- A rail across the end of a lifting table's deck, which people hold while they clamp work.
- Datum: the middle of the deck's end.
- It rests on five spacers, 10 mm high, at 0, 280 and 560 mm to both sides. Under each is an M6 thread, 14 mm deep, in a steel strip that ends 700 mm to both sides of the middle.
- Near one end, 985 mm from the middle, it holds an upright 12 mm spring pin, 70 long.
- Load: 500 N by hand, in any direction, at the free end.
- Knocks from housings and clamps; grinding dust.
- 24 a year.

The pin's position sets the length: 2,000 mm leaves 15 mm beyond its centre. The rail then overhangs the last spacer by 440 mm.

I choose 40 mm round bar, which a hand closes round easily where it reaches past the strip. With 500 N at the end, the bending at the last screw is 220 N m. The 6.6 mm screw hole and its spot face take part of the section there, and the stress is still only about 49 MPa.

Solid bar rather than tube, because the screws clamp straight through it and the spring pin needs a full-depth hole to grip. From their spot faces, M6 x 60 screws pass 39 mm of bar and 10 mm of spacer, and leave 11 mm in the strip.

Bright C45 bar is already round and smooth, and harder to dent than mild steel. It needs sawing, a chamfer at both ends, six drilled holes and five spot faces. Plain sawn ends would have sharp rims just where people hold the rail, so both have a 2 mm chamfer. On the bare round, the 10 mm screw heads would bear only on the crown, which falls away by 0.6 mm under their rims. So each screw hole has a spot face 11 mm across and 1 mm deep, which gives the head a flat seat all round.

The model, in CadQuery:

```python
"""End bar, along y. The origin is on its axis at mid-length, over the middle of the deck's end and 30 mm above the strip."""

import cadquery as cq

CLEAR = {3: 3.4, 4: 4.5, 5: 5.5, 6: 6.6, 8: 9, 10: 11, 12: 13.5, 14: 15.5, 16: 17.5}
END_BAR_D = 40
END_BAR_L = 2000
END_BAR_SCREWS = (-560, -280, 0, 280, 560)
END_CHAMFER = 2  # people hold the bar by its ends
SPOT_D, SPOT_DEPTH = 11, 1  # flat seats for the heads of the screws M6

END_PIN_Y = 15 - END_BAR_L / 2

result = (
    cq.Workplane("XZ", origin=(0, END_BAR_L / 2, 0))
    .circle(END_BAR_D / 2)
    .extrude(END_BAR_L)
    .edges("%CIRCLE")
    .chamfer(END_CHAMFER)
    .copyWorkplane(cq.Workplane("XY", origin=(0, 0, END_BAR_D / 2 + SPOT_DEPTH)))
    .pushPoints([(0, y) for y in END_BAR_SCREWS])
    .cboreHole(CLEAR[6], SPOT_D, 2 * SPOT_DEPTH)  # from past the crown down to the seat
    .pushPoints([(0, END_PIN_Y)])
    .hole(12)
)
```
